- Right-hand length of a lidded duct that leads five cables and an air hose, 7 to 10 mm thick, along a gantry's beam.
- Datum: the middle of the bracket where it meets the left length. Sizes run to the right.
- Brackets at 0 and 940 mm have M5 threads on the duct's centre line, 13 mm to each side of their middles.
- The cables rise from a column in two groups, at 1,075 and 1,125 mm, in a field 65 mm wide. They arrive with plugs up to 35 mm across.
- The duct must end at 1,220 mm. An M5 earth lug goes at 1,170 mm.
- The lid's M3 screws enter the back wall at 120 and 920 mm, 21 mm up.
- A cable tray stands 35 mm in front.
- Chips and coolant mist. 100 a year.

Six lines side by side take 65 mm, so a channel 90 mm wide and 40 mm high holds them in one layer with 11 mm to spare on each side. It carries little but their weight, and 1.5 mm DC01 with two bends is stiff enough between the brackets.

The inlet is a 100 x 72 mm window in the floor. It passes both groups, and each plug, while leaving 9 mm of floor and wall on each side. Its corners are rounded to 6 mm for a rubber edging. Three holes take the bracket screws: one at the joint, since the other thread there belongs to the left length, and two at the far bracket.

An M3 thread would have only three turns in 1.5 mm sheet, so the back wall has 4.2 mm holes for clinch nuts. After powder coating, the screws' seats stay bare for the earth.

CAD program (build123d, mm):

```python
"""Duct right. The origin lies under the floor, on the duct's centre line, at the middle of the gantry's beam; the brief's datum is at x = 180."""

from collections import namedtuple
from build123d import *

UP = (0, 0, 1)
DOWN = (0, 0, -1)
RIGHT = (1, 0, 0)
BACK = (0, 1, 0)
CLEARANCE = {3: 3.4, 4: 4.5, 5: 5.5, 6: 6.6, 8: 9, 10: 11}
CLINCH_HOLE = 4.2
Holes = namedtuple("Holes", "kind d depth way spots through sink pitch reach", defaults=[None])


def drilled(d, depth, way, spots, sink=None):
    return Holes("drill", d, depth, way, list(spots), True, sink, None)


def cleared(m, depth, way, spots):
    return drilled(CLEARANCE[m], depth, way, spots)


def pilot(h):
    """The drill that goes before the tap or reamer: its diameter and depth."""
    if h.kind == "tap":
        return round(h.d - h.pitch + 0.01, 1), h.reach or h.depth + (0 if h.through else 3 * h.pitch)
    return (h.d - 0.2, h.depth + (0 if h.through else 1.5)) if h.kind == "ream" else (h.d, h.depth)


def grid(first, second):
    return [(a, b) for a in first for b in second]


def row(pitch, count, middle=0):
    return [middle + (k - (count - 1) / 2) * pitch for k in range(count)]


SPAN = 2560
PLATE = 20  # floor, base, head and seat plates
BASE_TOP = 70
HEAD_TOP = 2215
COLUMN_H = HEAD_TOP - PLATE - BASE_TOP
EARTH_POINTS = [(-50, 470), (0, 470), (45, COLUMN_H - 100), (70, COLUMN_H - 100)]  # for the site's conductor, the panel, the tray and the duct
TRAY_L = 2800
DUCT_W = 90
DUCT_H = 40
DUCT_T = 1.5
LIDS = row(TRAY_L / 2, 2)
LID_SCREWS = row(800, 2)
LID_SCREW_Z = 21
BRACKETS = (-1120, -470, 180, 1120)
JOINT_GAP, CLIP_SCREWS = 0.4, row(26, 2)
SECTIONS = [(-TRAY_L / 2, BRACKETS[2] - JOINT_GAP / 2), (BRACKETS[2] + JOINT_GAP / 2, TRAY_L / 2)]  # two lengths that suit the brake
DUCT_INLET, DUCT_INLET_X = (100, 72), SPAN / 2 - 10
WINDOW_CORNER = 6
TRAY_EARTH_X, DUCT_EARTH_X = (SPAN / 2 + x for x, _ in EARTH_POINTS[2:])
SECTION_SCREWS = [[b + x for b, x in grid(BRACKETS, CLIP_SCREWS) if start < b + x < stop] for start, stop in SECTIONS]
DUCT_FIXING = [cleared(5, DUCT_T, DOWN, [(x, 0, DUCT_T) for x in screws]) for screws in SECTION_SCREWS]
DUCT_NUTS = [drilled(CLINCH_HOLE, DUCT_T, BACK, [(at + x, DUCT_W / 2 - DUCT_T, LID_SCREW_Z) for at, x in grid(LIDS, LID_SCREWS) if start < at + x < stop]) for start, stop in SECTIONS]


def facing(point, way, across=None):
    """The place at point whose z runs along way."""
    return Plane(origin=point, x_dir=across, z_dir=way).location


def turned(profile):
    """A body of revolution about z, from (radius, z) corners."""
    with BuildPart() as body:
        with BuildSketch(Plane.XZ):
            Polygon(*profile, align=None)
        revolve(axis=Axis.Z)
    return body.part


def sink(*sets):
    """Cuts sets of holes into the piece that is being built."""
    for h in sets:
        drill, deep = pilot(h)
        profile = [(0, 0), (h.d / 2, 0), (h.d / 2, h.depth)] + [(drill / 2, h.depth), (drill / 2, deep)] * (not h.through) + [(0, deep)]
        if h.sink:
            wide, low = h.sink
            profile[1:2] = [(wide / 2, 0), (wide / 2, low), (h.d / 2, low)] if low else [(wide / 2, 0), (h.d / 2, (wide - h.d) / 2)]
        tool = turned(profile)
        add([facing(spot, h.way) * tool for spot in h.spots], mode=Mode.SUBTRACT)


def folded(corners, thickness, radius):
    """The section of a bent sheet, from the corners of its middle line and its inner radius."""
    with BuildSketch() as section:
        with BuildLine():
            FilletPolyline(*corners, radius=radius + thickness / 2)
        trace(line_width=thickness)
    return section.sketch


def channel(width, left, right, thickness, radius):
    """A U with its outside on y = 0 and legs left and right high."""
    x = (width - thickness) / 2
    return folded([(-x, left), (-x, thickness / 2), (x, thickness / 2), (x, right)], thickness, radius)


def trough(side, width, high, thickness):
    start, stop = SECTIONS[side]
    return extrude(Plane.YZ.offset(start) * channel(width, high, high, thickness, thickness), amount=stop - start, dir=RIGHT, mode=Mode.PRIVATE)


with BuildPart() as duct:
    add(trough(1, DUCT_W, DUCT_H, DUCT_T))
    with BuildSketch():
        with Locations((DUCT_INLET_X, 0)):
            RectangleRounded(*DUCT_INLET, WINDOW_CORNER)
    extrude(amount=DUCT_T, mode=Mode.SUBTRACT)
    sink(DUCT_FIXING[1], DUCT_NUTS[1], cleared(5, DUCT_T, UP, [(DUCT_EARTH_X, 0, 0)]))

result = duct.part
```
